This plate holds a gearmotor on the post of a therapy robot and clamps the outer ring of the crossed roller bearing in front of it. Take the post's outer face as datum. The post has a square recess of 44.2 mm, 4.15 mm deep, with 6.1 mm corners and four M3 threads on a 34 mm square in its floor. Beyond it lies a 36 mm bore, in which the bearing's face is 5.5 mm from the datum; the bearing may be up to 0.075 mm narrow. The gearhead is 32 mm across, sits on the datum and has a 16 mm pilot and four M3 threads on a 26 mm circle. The bearing sees 13 N m of tilt and the motor 5.8 N m of torque. The motor should come off without the post. Ten a year, indoors.

Clamping the bearing comes first: if the plate rested on the recess floor, the ring would be loose. So I make the square 4 mm thick in a 4.15 mm recess, and let a 36 mm spigot reach the bearing at 5.5 mm. The 0.15 mm gap stays open even with the narrowest bearing.

Four M3 screws at 0.6 N m give about 4 kN. Keeping the ring shut under 13 N m takes 2 x 13 / 0.01725 = 1.5 kN.

It is milled from 6061-T6, with spigot and pilot bore in one set-up, so that motor and bearing share a centre. The spigot is relieved to 33 mm inside, leaving a rim on the outer ring only. Four 12 mm notches in that rim give room for the gearhead's countersinks. The post's screws are sunk from outside, beyond the gearhead's edge, so plate and motor come away together.

The model, in build123d:

```python
"""Motor plate."""

import math
from build123d import *

def polar(radius, degrees):
    return radius * math.cos(math.radians(degrees)), radius * math.sin(math.radians(degrees))


CLEAR = {2.5: 2.9, 3: 3.4, 4: 4.5, 5: 5.5, 6: 6.6, 8: 9}
SUNK_HEAD = 2.24  # ISO 10642: head over thread
DEVIATION_BEARING = (20, 36, 8, 26)
SPIGOT_PLAY = 0.03
ARM_T = 15
MOUNT_FLOOR = 4
MOUNT_RELIEF = 33
MOUNT_SQUARE = 44
MOUNT_SQUARE_R = 6
MOUNT_NOTCH = 12  # in the plate's rim, for the countersink
MOUNT_SCREWS = [(sx * 17, sy * 17) for sy in (-1, 1) for sx in (-1, 1)]
POST_LIP_T = 1.5
LARGE = dict(gearhead=(32, 45), motor=(30, 47), encoder=(30, 20), tail=26, pilot=(16, 2), shaft=(6, 20, 2.4), screws=(3, 26, 6), ratio=103)


def face_holes(drive):
    return [polar(drive["screws"][1] / 2, a) for a in (45, 135, 225, 315)]


def at(point, z_dir=(0, 0, 1), x_dir=None):
    return Location(Plane(origin=point, x_dir=x_dir, z_dir=z_dir))


def on_top(points, z):
    return [Pos(x, y, z) for x, y in points]


def bore(places, d, depth):
    """Round holes from each place down its own -z."""
    with Locations(*places):
        Cylinder(d / 2, depth, align=(Align.CENTER, Align.CENTER, Align.MAX), mode=Mode.SUBTRACT)


def sink(places, d, width):
    """A 90 degree cone that opens a hole of d to this width."""
    with Locations(*places):
        Cone(d / 2, width / 2, (width - d) / 2, align=(Align.CENTER, Align.CENTER, Align.MAX), mode=Mode.SUBTRACT)


def countersunk(places, thread, depth):
    bore(places, CLEAR[thread], depth)
    sink(places, CLEAR[thread], SUNK_HEAD * thread)


def near(shapes, points):
    return [shapes.sort_by_distance((*p, 0))[0] for p in points]


def rounded_polygon(corners):
    """An outline from (x, y, radius) corners."""
    with BuildSketch() as outline:
        with BuildLine():
            Polyline(*[c[:2] for c in corners], close=True)
        make_face()
        for x, y, radius in corners:
            if radius:
                fillet(near(outline.vertices(), [(x, y)]), radius)
    return outline.sketch


def rounded_rectangle(x, y, width, height, radius):
    return rounded_polygon([(x + sx * width / 2, y + sy * height / 2, radius) for sx, sy in ((1, -1), (1, 1), (-1, 1), (-1, -1))])


def mount_square(play=0):
    return rounded_rectangle(0, 0, MOUNT_SQUARE + play, MOUNT_SQUARE + play, MOUNT_SQUARE_R + play / 2)


DEVIATION_SEAT = ARM_T - POST_LIP_T - DEVIATION_BEARING[2]


def plate_holes(z):
    return [at((x, y, z), (0, 0, -1)) for x, y in MOUNT_SCREWS]


PLATE_SPIGOT = DEVIATION_BEARING[1] - SPIGOT_PLAY

with BuildPart() as plate:
    extrude(mount_square(), MOUNT_FLOOR, dir=(0, 0, 1))
    Cylinder(PLATE_SPIGOT / 2, DEVIATION_SEAT, align=(Align.CENTER, Align.CENTER, Align.MIN))
    top = [Pos(0, 0, DEVIATION_SEAT)]
    bore(top, MOUNT_RELIEF, DEVIATION_SEAT - MOUNT_FLOOR)
    bore(on_top(face_holes(LARGE), DEVIATION_SEAT), MOUNT_NOTCH, DEVIATION_SEAT - MOUNT_FLOOR)
    bore(top, LARGE["pilot"][0], DEVIATION_SEAT)  # pilot and four M3 on a 26 circle of the 32 mm gearhead
    countersunk(on_top(face_holes(LARGE), MOUNT_FLOOR), 3, MOUNT_FLOOR)
    countersunk(plate_holes(0), 3, MOUNT_FLOOR)

result = plate.part
```
